- Drives one wheel of a 9 kg robotic mower from its gearmotor, and carries that wheel.
- Datum: the gearbox's front face; distances run outward along the axis.
- Gearbox shaft: hexagon, 8 mm across flats, from 0 to 11 mm. It may take torque but no thrust or bending.
- Two 6001 bearings (12 x 28 x 8) at 16 to 24 and 27 to 35 mm; they must also locate the axle endways.
- A 12 mm shaft seal from 37 to 44 mm.
- Wheel hub from 45.5 to 56 mm, with a 12 mm hole that has two flats 8.5 mm apart. An M8 lock nut on a 2 mm washer holds it. The hub is plastic and creeps if clamped hard.
- Free diameter inboard of the bearings: 28 mm.
- Loads: 5 N m peak; 265 N radially at 48 mm.
- Wet grass and soil. 60,000 a year.

Keeping thrust off the gearbox decides the inner end. A 17 mm head has a broached hexagon socket, 8.04 mm across flats and 11 mm deep. The shaft slides in it with 1 mm to spare at both ends.

The head's shoulder bears on the inner bearing, and a circlip groove outside the outer one closes the stack. From there to the wheel the axle is a plain 12 mm, which suits bearings and seal. The 265 N act 17 mm from the outer bearing's middle: 4.5 N m, or 27 MPa.

Two milled flats drive the hub. The 12 mm part ends 0.15 mm short of the hub's face, so the nut nips the plastic by that much and then tightens on steel. A relief groove lets the M8 thread run out before the shoulder.

It is turned from 303 stainless bar, which resists rust and machines freely.

The model, in build123d:

```python
"""Axle.

z runs outward from the mower's middle; the brief's datum, the gearbox's front face, lies at z = 117.
"""

import math
from functools import cache
from build123d import *

DRAFT = math.tan(math.radians(1))
MOTOR_SHAFT_HEX = 8
AXLE_D, AXLE_START, COUPLING_D, COUPLING_BORE = 12, 118, 17, 8.2
HEX_FLATS, HEX_DEPTH = MOTOR_SHAFT_HEX + 0.04, 11  # the shaft's hexagon slides in it, with 1 mm to spare both ways
COUPLING_DEPTH, CLIP_D, CLIP_W, RELIEF = 13, 11.5, 1.1, (6.4, 2)
BEARING_S = (133, 144)
CLIP_S = 152.05
HUB_S = 162.5
HUB_END = 173
AXLE_END = 185
AXLE_FLATS = 8.5
AXLE_SHOULDER = HUB_END - 0.15  # the nut nips the hub, and then tightens on steel


def oblong(x0, x1, y0, y1, r=0):
    return [(x0, y0, r), (x1, y0, r), (x1, y1, r), (x0, y1, r)]


def outline(corners, grow=0, z=0):
    """A polygon of corners (x, y, radius) at height z, grown all round."""
    points = [Vector(c[0], c[1], z) for c in corners]
    count = len(points)
    hand = math.copysign(1, sum(points[k - 1].cross(points[k]).Z for k in range(count)))
    rounds = []
    for k, corner in enumerate(corners):
        a, b = (points[k] - points[k - 1]).normalized(), (points[(k + 1) % count] - points[k]).normalized()
        turn = math.atan2(a.cross(b).Z, a.dot(b))
        tip = points[k] + Vector(a.Y + b.Y, -a.X - b.X) * (hand * grow / (1 + a.dot(b)))
        radius = max(corner[2] + grow * math.copysign(1, turn * hand), 0.3) if corner[2:] and corner[2] else 0
        leg = radius * math.tan(abs(turn) / 2)
        rounds.append((tip - a * leg, a, tip + b * leg, radius))
    edges = []
    for k, (start, way, end, radius) in enumerate(rounds):
        if radius:
            edges.append(Edge.make_tangent_arc(start, way, end))
        edges.append(Edge.make_line(end, rounds[(k + 1) % count][0]))
    return Wire(edges)


def turned(profile, at=(0, 0)):
    """A profile (radius, z[, corner radius]) turned about an upright axis."""
    return Pos(at[0], at[1]) * Solid.revolve(Plane.XZ * Face(outline(profile)), 360, Axis.Z)


def peg(at, d, z0, z1, draft=DRAFT):
    """A round that has diameter d at z0 and narrows toward z1."""
    end = d / 2 - abs(z1 - z0) * draft
    return turned([(0, z0), (d / 2, z0), (end, z1), (0, z1)], at)


def bore(at, d, z0, z1):
    return peg(at, d, z0, z1, 0)


def axle_outline():
    """From the M8 end over the bearing seat to the coupling."""
    r, big, seat, shoulder = AXLE_D / 2, COUPLING_D / 2, BEARING_S[0], AXLE_SHOULDER
    return [(3.2, AXLE_END), (4, AXLE_END - 0.8), (4, shoulder), (r - 0.8, shoulder), (r, shoulder - 0.8), (r, seat), (big - 0.5, seat), (big, seat - 0.5), (big, AXLE_START + 0.5)]


@cache
def make_axle():
    with BuildPart() as axle:
        add(turned([(0, AXLE_END), *axle_outline(), (COUPLING_D / 2 - 0.5, AXLE_START), (0, AXLE_START)]))
        add([turned(oblong(CLIP_D / 2, AXLE_D, CLIP_S, CLIP_S + CLIP_W)), turned(oblong(RELIEF[0] / 2, AXLE_D, AXLE_SHOULDER, AXLE_SHOULDER + RELIEF[1]))], mode=Mode.SUBTRACT)
        with Locations(*[(side * (AXLE_FLATS / 2 + 2), 0, HUB_S + 10) for side in (-1, 1)]):  # flats that drive the wheel
            Box(4, 20, 20, mode=Mode.SUBTRACT)
        add([bore((0, 0), COUPLING_BORE, AXLE_START - 1, AXLE_START + COUPLING_DEPTH), peg((0, 0), COUPLING_BORE + 3.4, AXLE_START - 1, AXLE_START + 1, 1)], mode=Mode.SUBTRACT)
        with BuildSketch(Plane.XY.offset(AXLE_START)):
            RegularPolygon(HEX_FLATS / 2, 6, major_radius=False)
        extrude(amount=HEX_DEPTH, mode=Mode.SUBTRACT)
    return axle.part


result = make_axle()
```
